A transformer's case is closed for life, and any later opening must show. One label on each side does this and carries printed text.

- The side face is 111 mm high and 44 mm deep. A seam 0.2 mm wide runs up its middle.
- The two halves of the face slope away from the seam by 0.5° each.
- The label must hold on both halves and bridge the seam.
- Indoor air up to 40 °C, with the case slightly warmer; the print must last the product's life.
- 100,000 labels a year.

The label works as a seal only if it sticks firmly to both halves. It is 50.5 mm along the seam and 16.5 mm across it, so each half gets a strip 8.25 mm wide, or about 415 mm² of adhesive. Opening the case means cutting or peeling the film. A cut shows, but plain polyester film can be peeled off whole and stuck back without a trace. The film is therefore a tamper-evident (VOID) polyester, which leaves a lasting pattern when it is peeled. It goes on a clean, dry case, and its adhesive needs about a day to take full hold.

Self-adhesive polyester film keeps its size and print for years. At 0.15 mm thick it follows the 1° bend at the seam without lifting, yet spans the 0.2 mm gap.

Steel-rule dies cut it from the roll. The corners are rounded to 0.6 mm, as a sharp corner is the first place to peel.

CAD program (FreeCAD, mm):

```python
"""Side label."""

import FreeCAD as App
import Part
from FreeCAD import Vector

FIELD_R = 0.6
LABEL_T = 0.15  # tamper-evident (VOID) polyester
SIDE_LABEL = (50.5, 16.5)

length, width = SIDE_LABEL
film = Part.makeBox(length, width, LABEL_T, Vector(-length / 2, -width / 2, 0))
corners = [e for e in film.Edges if abs(e.BoundBox.ZLength - LABEL_T) < 0.01]
film = film.makeFillet(FIELD_R, corners)

result = film
Part.show(result)
```
